Ten of these fixed contacts stand at 36° steps round each dial of a plug-set resistance box, and a plug connects any one of them to an inner contact ring. From the dial's axis and the floor of a 2 mm deep groove in the insulating panel, the groove's outer wall is at radius 37 mm, the inner ring ends at 23.9 mm, and an M4 brass rod, which carries the current and pulls the contact down, rises 7 mm above the floor at radius 30.5 mm. The plug stands at radius 24.5 mm with a 1:10 taper, 4.5 mm across at 12 mm above the floor and entering 8 mm below that; it wedges contact and ring apart with up to 200 N, at least 0.8 mm of air must separate neighbours at 30 V, and 4,000 are needed a year.

Good conduction, easy milling and a solderable thread lead to brass C360, left bare in the socket.

The block runs from radius 25.1 to 37 mm, 1.2 mm clear of the ring. Each flank is set back 0.5 mm, which makes 1 mm slits between neighbours. Its outer face bears on the groove wall over 22 × 2 = 44 mm², so 200 N gives 4.5 MPa and the rod need not hold the block sideways.

At 12 mm tall, the block puts the socket's mouth on its top face. The M4 thread is blind: 8.1 mm deep, drilled to 9.2 mm, with 2.8 mm left above. About 1.9 mm of brass remains between thread and socket.

The half socket is milled once the block is mounted, in one pass with the ring opposite. Both halves then share one cone wherever the block sits.

The model, in FreeCAD:

```python
"""Segment."""

import math

import FreeCAD as App
import Part
from FreeCAD import Vector

DIGITS = 10
DIAL_D = 74
BLOCK_T = 12
BLOCK_EDGE = 0.2
SOCKET_R, SOCKET_D, TAPER = 24.5, 4.5, 1 / 10
RING_GAP, SLIT = 1.2, 1
SEGMENT_RADII = (SOCKET_R + RING_GAP / 2, DIAL_D / 2)
STEP = 360 / DIGITS
M4 = 4
PITCH = {M4: 0.7}
M4_DEPTH = 8.1
M4_DRILLED = 9.2
M4_MOUTH = 4.6
ROD_R = 30.5


def polar(radius, angle):
    return Vector(radius * math.cos(math.radians(angle)), radius * math.sin(math.radians(angle)), 0)


def socket_angles(sockets):
    return [(i - (sockets - 1) / 2) * STEP for i in range(sockets)]


def ring_slice(inner, outer, sockets):
    """A slice of a ring, centred on +x, between two slits."""
    span = sockets * STEP
    inner_angle = span / 2 - math.degrees(math.asin(SLIT / 2 / inner))
    outer_angle = span / 2 - math.degrees(math.asin(SLIT / 2 / outer))
    a = polar(inner, -inner_angle)
    b = polar(outer, -outer_angle)
    c = polar(outer, outer_angle)
    d = polar(inner, inner_angle)
    wire = Part.Wire(
        [
            Part.LineSegment(a, b).toShape(),
            Part.Arc(b, Vector(outer, 0, 0), c).toShape(),
            Part.LineSegment(c, d).toShape(),
            Part.Arc(d, Vector(inner, 0, 0), a).toShape(),
        ]
    )
    return Part.Face(wire).extrude(Vector(0, 0, BLOCK_T))


radii = SEGMENT_RADII
sockets = 1
screws = [(ROD_R, 0)]

block = ring_slice(*radii, sockets)
top_edges = [e for e in block.Edges if e.BoundBox.ZMin > BLOCK_T / 2]
block = block.makeChamfer(BLOCK_EDGE, top_edges)

for angle in socket_angles(sockets):
    socket = Part.makeCone(
        (SOCKET_D - TAPER * BLOCK_T) / 2, SOCKET_D / 2, BLOCK_T, polar(SOCKET_R, angle)
    )
    block = block.cut(socket)

thread_r = M4 / 2
drill_r = (M4 - PITCH[M4]) / 2
for x, y in screws:
    pos = Vector(x, y, 0)
    block = block.cut(Part.makeCylinder(drill_r, M4_DRILLED, pos))
    block = block.cut(Part.makeCylinder(thread_r, M4_DEPTH, pos))
    block = block.cut(Part.makeCone(M4_MOUTH / 2, thread_r, M4_MOUTH / 2 - thread_r, pos))

result = block
Part.show(result)
```
